- The removable front of a milling head's cover, seen by every operator; keeps spray off motor, hoses and cables.
- Datum: the seam with the rear cover, the head's middle plane, and the cover's lower edge.
- Rear cover: side plates with outer faces at ±278, M5 threads 17 ahead of the seam at heights 309 and 579. Its roof falls forwards at 15 degrees, 884 high at the seam; a tongue under its front edge, 2 lower than its top face, has M5 threads at ±200, 17 ahead.
- A spindle shroud rises and falls through the underside: front face 202 wide, 283 ahead; 266 wide from 243 ahead backwards. Switches stand 7 proud of its face and pass through the opening.
- Room: ±285 wide, 320 ahead of the seam.
- It comes off for service and needs a lifting point.
- 150 a year.

The cover has to enclose the shroud and its switches, yet come off in one piece. I fold face, chamfers, cheeks, roof and chin from a single blank of 2 mm 304 stainless, painted. The face stands 300 mm ahead of the seam, and the cheeks measure 561 mm over their outsides, to go over the rear cover's sides. Inside they measure 557 mm, and those sides 556 mm outside, which leaves 0.5 mm of play on each side for paint and bending. At 560 mm over their outsides they would have none, and wouldn't slip on.

The chin slopes back and down, which leaves a view of the cutter. Its cut-out follows the shroud with 5 mm at the sides. In front it is 9.5 mm at the sheet's outer face and 7.9 mm at its inner one, as the cut runs square through the slope, because the switches stand 7 mm proud and must pass at the top of the travel.

Six screws hold it, two in each cheek and two through the roof. With about 0.96 m² of sheet it weighs some 15 kg, awkward to hold while the screws come out. A hole in the roof on the middle plane takes a pressed-in M6 nut for a lifting eye.

The model, in FreeCAD:

```python
"""Head front. Face, chamfers, cheeks, roof and chin from one blank; the shroud passes through the chin. A screw plugs the thread for a lifting eye.

Drawn where it sits on the machine: the head's middle plane is x = 0, the seam y = 980 and the lower edge z = 1128; ahead is -y."""

import math
import FreeCAD as App
import Part
from FreeCAD import Vector

FRONT = Vector(0, -1, 0)
SIDES = (1, -1)
SHEET = 2
SEAM = 0.5
CLEAR = {3: 3.4, 4: 4.5, 5: 5.5, 6: 6.6, 8: 9, 10: 11, 12: 13.5, 16: 17.5}
CLINCH = {4: (5.4, 7.9, 2), 5: (6.4, 8.7, 2), 6: (8.7, 11, 4)}  # hole, body, height
RIB_X = (104, 131)
HEAD_X, HEAD_FACE_X = 280.5, 176  # the cheeks go over the rear cover's sides, at 278, with 0.5 of play
HEAD_FRONT = 680
HEAD_CHAMFER = 735
HEAD_SEAM = 980
HEAD_RIDGE = 1216
HEAD_Z = 1128
CHIN_Y = 904
CHIN_Z = 1421
BROW_Z = 1932
HEAD_TOP = 2075
HEAD_SCREWS = [(963, 1437), (963, 1707)]
ROOF_SCREWS, LIFT_SCREW = [(s * 200, 963) for s in SIDES], (0, 833)
SHROUD_FACE_X = 101
SHROUD_Y = (697, 737, 938)
CHIN_GAP = 9.5  # ahead of the shroud, whose switches rise into the chin at the top of Z


def row(count, pitch, middle=0):
    return [middle + (k - (count - 1) / 2) * pitch for k in range(count)]


def at_x(x, points):
    return [(x, y, z) for y, z in points]


def at_y(y, points):
    return [(x, y, z) for x, z in points]


def both_sides(half):
    """A symmetric outline from its right half."""
    return [*half, *[(-u, v) for u, v in half[::-1]]]


def holes(points, out, d, depth=SHEET):
    """Holes into the face that looks toward out."""
    return [Part.makeCylinder(d / 2, depth, Vector(*p), out * -1) for p in points]


def rectangle(us, vs):
    return [(us[0], vs[0]), (us[1], vs[0]), (us[1], vs[1]), (us[0], vs[1])]


def polygon(points):
    return Part.Face(Part.makePolygon([*points, points[0]]))


def normal_of(loop):
    return sum((a.cross(b) for a, b in zip(loop, loop[1:] + loop[:1])), Vector()).normalize()


def common_edges(loop, other):
    """Pairs of edges that lie on one another, by their first corners."""
    pairs = []
    for i, (a, b) in enumerate(zip(loop, loop[1:] + loop[:1])):
        way = (b - a).normalize()
        for k, ends in enumerate(zip(other, other[1:] + other[:1])):
            along = sorted((p - a).dot(way) for p in ends)
            if all((p - a).cross(way).Length < 1e-3 for p in ends) and min(along[1], (b - a).Length) - max(along[0], 0) > 1:
                pairs.append((i, k, (ends[1] - ends[0]).dot(way) > 0))
    return pairs


def set_back(loop, setbacks):
    """The loop with each edge moved inward by its setback."""
    normal, out = normal_of(loop), []
    ways = [(b - a).normalize() for a, b in zip(loop, loop[1:] + loop[:1])]
    for k, corner in enumerate(loop):
        before, after = normal.cross(ways[k - 1]), normal.cross(ways[k])
        out.append(corner + before * setbacks[k - 1] + ways[k - 1] * ((setbacks[k] - setbacks[k - 1] * before.dot(after)) / ways[k - 1].dot(after)))
    return out


def fold(out, *panels, t=SHEET):
    """A blank bent at an inside radius of one thickness. Each panel is the outline of a face on the show side, the first
    looking toward out. A panel is bent from the first earlier one that it borders; its other borders are corner seams."""
    loops = [[Vector(*p) for p in panel] for panel in panels]
    if normal_of(loops[0]).dot(out) < 0:
        loops[0].reverse()
    setbacks, bends = [[0] * len(loop) for loop in loops], []
    for n, loop in enumerate(loops[1:], 1):
        if next(same for earlier in loops[:n] for _, _, same in common_edges(earlier, loop)):
            loop.reverse()
        for count, (m, i, k) in enumerate((m, i, k) for m in range(n) for i, k, _ in common_edges(loops[m], loop)):
            way = (loops[m][(i + 1) % len(loops[m])] - loops[m][i]).normalize()
            angle = math.atan2(normal_of(loops[m]).cross(normal_of(loop)).dot(way), normal_of(loops[m]).dot(normal_of(loop)))
            reach = (t if angle > 0 else 0) + (0 if count else t)
            setbacks[m][i] = setbacks[n][k] = reach * math.tan(abs(angle) / 2) + (0.1 if count else 0)
            if not count:
                bends.append((m, i, n, k, way, angle))
    flats = [set_back(loop, backs) for loop, backs in zip(loops, setbacks)]
    solids = [polygon(flat).extrude(normal_of(flat) * -t) for flat in flats]
    for m, i, n, k, way, angle in bends:
        start, normal = flats[m][i], normal_of(flats[m])
        first = max(0, (flats[n][(k + 1) % len(flats[n])] - start).dot(way))
        last = min((flats[m][(i + 1) % len(flats[m])] - start).dot(way), (flats[n][k] - start).dot(way))
        a, b = start + way * first, start + way * last
        centre, axis = (a - normal * (2 * t), way) if angle > 0 else (a + normal * t, way * -1)
        section = polygon([a, b, b - normal * t, a - normal * t])
        solids.append(section.revolve(centre, axis, math.degrees(abs(angle))))
    return solids[0].multiFuse(solids[1:]).removeSplitter()


ROOF_SLOPE = (HEAD_TOP - BROW_Z) / (HEAD_RIDGE - HEAD_FRONT)
ROOF_OUT = Vector(0, -ROOF_SLOPE, 1).normalize()


def on_roof(x, y):
    return (x, y, BROW_Z + (y - HEAD_FRONT) * ROOF_SLOPE)


def on_chin(x, y):
    return (x, y, CHIN_Z - (y - HEAD_FRONT) * (CHIN_Z - HEAD_Z) / (CHIN_Y - HEAD_FRONT))


face, cheek, seam = (HEAD_FACE_X, HEAD_FRONT), (HEAD_X, HEAD_CHAMFER), HEAD_SEAM - SEAM
opening = [(RIB_X[1] + 7, CHIN_Y), (RIB_X[1] + 7, SHROUD_Y[1] - 3), (SHROUD_FACE_X + 3, SHROUD_Y[0] - CHIN_GAP)]
sides = []
for s in SIDES:
    (fx, fy), (cx, cy) = (s * face[0], face[1]), (s * cheek[0], cheek[1])
    sides += [[on_chin(fx, fy), on_chin(cx, cy), on_roof(cx, cy), on_roof(fx, fy)],
              [on_chin(cx, cy), on_chin(cx, CHIN_Y), (cx, seam, HEAD_Z), on_roof(cx, seam), on_roof(cx, cy)]]

part = fold(FRONT, at_y(HEAD_FRONT, rectangle(row(2, 2 * HEAD_FACE_X), (CHIN_Z, BROW_Z))), *sides,
            [on_roof(*p) for p in both_sides([face, cheek, (HEAD_X, seam)])],
            [on_chin(*p) for p in both_sides([face, cheek, (HEAD_X, CHIN_Y), *opening])])
cuts = []
for s in SIDES:
    cuts += holes(at_x(s * HEAD_X, HEAD_SCREWS), Vector(s, 0, 0), CLEAR[5])
cuts += holes([on_roof(*p) for p in ROOF_SCREWS], ROOF_OUT, CLEAR[5])
cuts += holes([on_roof(*LIFT_SCREW)], ROOF_OUT, CLINCH[6][0])

result = part.cut(cuts)
Part.show(result)
```
